Under a drone's spray tank a round cap closes the cleaning opening, and this part holds the cap on. The user takes it off by hand in one turn, while the cap itself stays still.

Measure z down from the tank. The neck is 22 mm long, with a two-start buttress thread: 88 mm at the root, 92 over the crests, lead 10 mm, each ridge one turn long with its loaded flank toward the tank, from z = 8.5 to 18.5. Its flange, 98 mm across, ends at z = 3. The cap's plate is 88 mm across and lies from z = 22 to 25. Port bosses on its lower face reach 40 mm from the axis. The hose elbow, filter and radar are fitted below them after the ring and reach further out, the elbow first, from z = 43.6. The cap seals by itself on its side and needs no squeeze.

In a 10 g landing liquid and hanging parts push down with about 110 N. Pesticide and mud get everywhere. Annual need: 10,000.

Nothing has to be squeezed, so the ring only needs to stop the cap from falling. It tightens on a hard stop. I mould it in glass-filled PP, which stands the liquids.

It is 99 mm across and 22 high, with a wall of about 3 mm. A 3 mm lip bears under the plate's edge; its 81.6 mm opening passes the port bosses. It doesn't pass the elbow, filter and radar, so the ring goes on before them and then stays with the cap. One turn lowers its end from z = 28 to 38, still 5.6 mm clear of the elbow.

A full inner thread would need an unscrewing core. Four lugs do instead, two on each start, each 50° long. They overlap the neck's ridges by 1.7 mm, about 267 mm² in all, so 110 N presses with only 0.4 MPa. The mould forms each lug's loaded flank through a window in the lip, and the ring draws straight off. The same windows let mud and liquid drain.

The ring starts at z = 6, 3 mm clear of the neck's flange. Its outside is smooth, so a wet hand has to grip it all round.

The part in CadQuery (millimetres):

```python
"""Sump ring. The union ring, drawn as it sits on the neck. One turn by hand frees the cap, which doesn't turn; it tightens on a hard stop and squeezes nothing."""

import math
import cadquery as cq

FINE_DRAFT = 0.6
SUMP_THREAD = 92
SUMP_STARTS = 2
SUMP_NECK_H = 22
SUMP_RING_D = 99
SUMP_RING_H = 22
NECK_PITCH = 5
CAP_FLOOR = 3
RIDGE_H, RIDGE_LOADED, RIDGE_CREST, RIDGE_BACK, RIDGE_FROM, RIDGE_PLAY = 2, 0.35, 1.5, 1.15, 3, 0.3  # the buttress thread: depth, widths of flanks and crest
SUMP_LEAD = SUMP_STARTS * NECK_PITCH
SUMP_RIDGE_Z = SUMP_NECK_H - RIDGE_FROM - RIDGE_CREST - SUMP_LEAD + 1
LUG_SPAN, LUG_ANGLES, RING_LIP = 50, (20, 110), 40.8  # two lugs on each start of the union ring


def lean(depth, angle):
    """What a drafted face loses over a depth."""
    return depth * math.tan(math.radians(angle))


def helical(section, lead, start, span):
    """A section, as radius and height at angle 0, swept round z from a start angle through a span."""
    r, z = section[0]
    path = cq.Wire.makeHelix(lead, lead * span / 360, r, cq.Vector(0, 0, z))
    ridge = cq.Workplane("XZ").polyline(section).close().sweep(path, isFrenet=True)
    return ridge.rotate((0, 0, 0), (0, 0, 1), start).translate((0, 0, lead * start / 360))


def cap_ridge(d, z):
    """Section of the ring's lugs, which bear on the loaded flank of the neck's ridges."""
    wall, crest = d / 2 + RIDGE_PLAY, d / 2 + RIDGE_PLAY - RIDGE_H
    high = z - 0.05 + RIDGE_LOADED * RIDGE_PLAY / RIDGE_H
    low = high - RIDGE_LOADED - RIDGE_CREST
    return [(wall + 0.6, high), (wall, high), (crest, high - RIDGE_LOADED), (crest, low), (wall, low - RIDGE_BACK), (wall + 0.6, low - RIDGE_BACK)]


def ring_lugs(section):
    """A section swept at each lug's place, on every start."""
    return [
        helical(section, SUMP_LEAD, a, LUG_SPAN).rotate((0, 0, 0), (0, 0, 1), 360 / SUMP_STARTS * start)
        for a in LUG_ANGLES
        for start in range(SUMP_STARTS)
    ]


def ring_windows():
    """The rooms between the ring's lugs and its lip, which open through the lip and drain it."""
    _, (wall, top), crest, *_ = cap_ridge(SUMP_THREAD, SUMP_RIDGE_Z)
    section = [(wall + 0.2, top), (wall, top), crest, (crest[0] - 0.3, top + SUMP_RING_H), (wall + 0.5, top + SUMP_RING_H)]
    return ring_lugs(section)


end = SUMP_NECK_H + 2 * CAP_FLOOR
lip = SUMP_NECK_H + CAP_FLOOR
wall = SUMP_THREAD / 2 + RIDGE_PLAY
ring = (
    cq.Workplane("XZ")
    .polyline([
        (wall + 0.1, end - SUMP_RING_H),
        (SUMP_RING_D / 2, end - SUMP_RING_H),
        (SUMP_RING_D / 2 - lean(SUMP_RING_H, FINE_DRAFT), end),
        (RING_LIP, end),
        (RING_LIP, lip),
        (wall - 0.1, lip),
    ])
    .close()
    .revolve(360, (0, 0), (0, 1))
    .faces(">Z")
    .edges(cq.selectors.RadiusNthSelector(-1))
    .fillet(1.5)
)
for lug in ring_lugs(cap_ridge(SUMP_THREAD, SUMP_RIDGE_Z)):
    ring = ring.union(lug)
for window in ring_windows():
    ring = ring.cut(window)

result = ring
```
